On a survey trolley, a part must hold the main battery down and carry an emergency stop button where a hand finds it at once.

Datum: centre of the battery's top; x toward the trolley's middle, y along the track to the rear, z up.

1. The battery is 135 mm in x and 265 mm in y, and weighs 8.5 kg. Its cage has lead-in tabs that rise 16 mm above its top; one stands at x = 69 to 76 and y = -130 to -116.
2. Two M6 threaded rods rise at (0, ±146), with wing nuts.
3. Terminal covers fill x = -48 to -22 and y = -112 to -40, up to 37 mm high. Stay clear of them.
4. The stop station has a 68 mm square base with two M4 screws at (-20, -27) and (20, 27) from its centre. It should be near the front end, facing up and toward the middle.
5. A hard slap on the button is 150 N.
6. The part comes off without tools for battery changes.
7. Ten a year; damp surroundings.

Clamping and button mount can be one bent sheet, so a battery change removes one piece. It is laser cut from 5 mm 5052-H32, and painted black.

Both inside radii are 8 mm. A radius of 6 mm is too tight and may crack the sheet: the usual least is one and a half thicknesses, 7.5 mm, for a bend of 90 degrees, and the upper bend turns 125. The upper curve reaches 8 × tan 62.5° = 15.4 mm down the slope, measured from the bend's sharp corner. The station's middle is 50 mm from that corner, so its edge is at 50 - 34 = 16 mm, and it sits flat.

A strip 316 x 30 mm crosses the battery, with a 6.6 mm hole for each rod. At 15 mm from the centre line, its edge clears the terminal covers by 7 mm.

An 80 mm wide tab, centred at y = -95, leaves the other side. It rises 56 mm to the upper bend's sharp corner, then slopes down at 35 degrees for 84 mm, so the button faces up and toward the middle. The slope drops 84 × sin 35° = 48 mm, which leaves the tab's end 8 mm above the level of the battery's top. At x = 76 its underside is still 56 - 48 × tan 35° = 22 mm up, which clears the cage's 16 mm.

The slap acts 50 mm from the upper bend: 150 × 0.050 = 7.5 N m, or 22.5 MPa in the 80 x 5 mm section. The station's M4 threads are cut straight into the tab, where 5 mm gives seven turns.

The model, in OpenSCAD:

```openscad
/* Battery bar. Holds the battery down; its raised tab carries the stop button.

The origin is at the middle of the tab's width, y = -95 from the brief's datum. */

$fn = 96;
eps = 0.01;

SIDES = [-1, 1];
CLEAR = 6.6;  // M6
ROD_Y = 146;
BAR_W = 30;
BAR_T = 5;
BAR_R = 8;  // a tighter BAR_R may crack the sheet
BAR_KNEE = 28;
BAR_RISE = 56;
BAR_TAB = 84;
BAR_TAB_W = 80;
BAR_TAB_Y = -95;
BAR_TILT = 35;
STOP_AT = 50;  // keeps the station's edge off the upper bend's curve
STOP_FIX = [20, 27];
STOP_TAP = 4;  // M4

function arc(centre, r, from, to) =
    let (steps = ceil(abs(to - from) / 360 * $fn))
    [for (i = [0:steps]) let (a = from + (to - from) * i / steps)
        centre + r * [cos(a), sin(a)]];

// Bent sheet, centred on y = 0
module fold() {
    lower = [BAR_KNEE - BAR_T - BAR_R, BAR_T + BAR_R];
    upper = [BAR_KNEE + BAR_R, BAR_RISE - BAR_R * tan((90 + BAR_TILT) / 2)];
    tip = [BAR_KNEE + BAR_TAB * cos(BAR_TILT), BAR_RISE - BAR_TAB * sin(BAR_TILT)];

    rotate([90, 0, 0])
        linear_extrude(height = BAR_TAB_W, center = true)
            polygon(concat(
                // underside
                [[-BAR_W / 2, 0]],
                arc(lower, BAR_R + BAR_T, -90, 0),
                arc(upper, BAR_R, 180, 90 - BAR_TILT),
                [tip],
                // upper side, back to the start
                [tip + BAR_T * [sin(BAR_TILT), cos(BAR_TILT)]],
                arc(upper, BAR_R + BAR_T, 90 - BAR_TILT, 180),
                arc(lower, BAR_R, 0, -90),
                [[-BAR_W / 2, BAR_T]]
            ));
}

module plate() {
    r = 5;
    translate([0, -BAR_TAB_Y, 0])
        linear_extrude(height = BAR_T)
            offset(r = r)
                square([BAR_W - 2 * r, 2 * ROD_Y + 24 - 2 * r], center = true);
}

module rod_holes() {
    for (sy = SIDES)
        translate([0, sy * ROD_Y - BAR_TAB_Y, -eps])
            cylinder(d = CLEAR, h = BAR_T + 2 * eps);
}

// Tapped holes, square to the tilted tab
module stop_holes() {
    translate([BAR_KNEE, 0, BAR_RISE])
        rotate([0, BAR_TILT, 0])
            for (side = SIDES)
                translate([STOP_AT + side * STOP_FIX[0], side * STOP_FIX[1], -1])
                    cylinder(d = STOP_TAP, h = BAR_T + 2);
}

difference() {
    union() {
        fold();
        plate();
    }
    rod_holes();
    stop_holes();
}
```
